Each wheel of a toy car is turned by a last gear, fixed on a 4 mm knurled steel shaft against a 6 mm collar. Its pinion has 10 teeth of module 0.5, a 20° pressure angle and a profile shift of +0.35, is moulded in PA6, and runs on a centre 11 mm away. Measured inward from the collar's face, the pinion's teeth span 0.4 to 4.6 mm, and the larger wheel beside them begins at 4.6 mm. The case leaves a radius of 11 mm. The gear must step the speed down 3.4 times and carry 85 mN·m when the motor stalls, in grease, at about 250 rpm. We make 400,000 a year.

A ratio of 3.4 on 10 teeth asks for 34, and (10 + 34) × 0.5 / 2 gives the 11 mm centre distance. The pinion is shifted out by 0.35, so this gear is shifted in by as much; 0.1 mm of backlash comes off its teeth.

At stall the tooth force is 85 / 8.5 = 10 N. The shift and the backlash leave the teeth 0.73 mm thick at the root. If one tooth takes the whole force near its tip, 1.1 mm up, on a face 3.4 mm wide, that is 6 × 10 × 1.1 / (3.4 × 0.73²), or roughly 36 MPa. Acetal yields at about 65 MPa, so it bears a stall, and it runs well against PA6.

The bore is 3.92 mm, pressed on the knurl, with a lead-in on the collar side. A low hub stands 0.4 mm proud and meets the collar, so the teeth begin level with the pinion's. The inner face then lies 0.8 mm short of the neighbouring wheel.

A ring recess 1.4 mm deep evens out the section, so that the moulded teeth stay round.

The part in build123d (millimetres):

```python
"""Output gear. z = 0 is its inner face and z = 3.8 the face that meets the collar; OUTPUT_X and COLLAR_X count from the middle of the car."""

import math
from functools import cache
from build123d import *

DRAFT = 1
MODULE, PRESSURE, SHIFT, BACKLASH = 0.5, 20, 0.35, 0.1  # the backlash comes off the wheels
PINION_TEETH = 10
OUTPUT_TEETH = 34
OUTPUT_X = 39.5
OUTPUT_FACE = 3.4
SHAFT_D = 4
COLLAR_X = 43.3
COLLAR_D = 6


def polar(r, angle):
    return r * math.cos(math.radians(angle)), r * math.sin(math.radians(angle))


def post(x, y, z0, z1, d, draft=DRAFT):
    """A round boss or core pin, d across at z0 and narrowing toward z1."""
    h = abs(z1 - z0)
    base = Plane((x, y, z0), x_dir=(1, 0, 0), z_dir=(0, 0, z1 - z0))
    return Solid.make_cone(d / 2, d / 2 - h * math.tan(math.radians(draft)), h, base) if draft else Solid.make_cylinder(d / 2, h, base)


def turned(points):
    """A half section of (radius, z), revolved about z."""
    with BuildPart() as part:
        with BuildSketch(Plane.XZ):
            Polygon(*points, align=None)
        revolve(axis=Axis.Z)
    return part.part


@cache
def gear_outline(teeth):
    """Involute teeth; the pinions are shifted out and the wheels in. One tooth points along x."""
    shift, thinner = (SHIFT, 0) if teeth == PINION_TEETH else (-SHIFT, BACKLASH)
    angle, pitch = math.radians(PRESSURE), MODULE * teeth / 2
    base, tip, root = pitch * math.cos(angle), pitch + MODULE * (1 + shift), pitch - MODULE * (1.35 - shift)
    involute = lambda a: math.tan(a) - a
    half = lambda r: math.degrees((math.pi / 2 + 2 * shift * math.tan(angle) - thinner / MODULE) / teeth + involute(angle) - involute(math.acos(min(base / r, 1))))
    edges = []
    for k in range(teeth):
        rise, fall, after = ([polar(r, 360 * (k + step) / teeth + side * half(r)) for r in (root, base, (base + tip) / 2, tip)] for step, side in ((0, -1), (0, 1), (1, -1)))
        edges += [Edge.make_line(*rise[:2]), Edge.make_three_point_arc(*rise[1:]), Edge.make_line(rise[-1], fall[-1]),
                  Edge.make_three_point_arc(*fall[:0:-1]), Edge.make_line(*fall[1::-1]), Edge.make_line(fall[0], after[0])]
    return Face(Wire(edges))


def toothed(teeth, z0, z1):
    with BuildPart() as gear:
        with BuildSketch(Plane.XY.offset(z0)):
            add(gear_outline(teeth))
        extrude(amount=z1 - z0)
    return gear.part


def gear_bore(d, entry, end):
    """It has a lead-in where the shaft enters; the other end is gated."""
    return turned([(0, entry), (d / 2 + 0.3, entry), (d / 2, entry + math.copysign(0.3, end - entry)), (d / 2, end), (0, end)])


with BuildPart() as gear:
    add(toothed(OUTPUT_TEETH, 0, OUTPUT_FACE))
    add(post(0, 0, OUTPUT_FACE, COLLAR_X - OUTPUT_X, COLLAR_D + 1))
    add(turned([(3.8, OUTPUT_FACE), (4, 2), (6.1, 2), (6.3, OUTPUT_FACE)]), mode=Mode.SUBTRACT)
    add(gear_bore(SHAFT_D - 0.08, COLLAR_X - OUTPUT_X, 0), mode=Mode.SUBTRACT)  # pressed on the shaft's knurl

result = gear.part
```
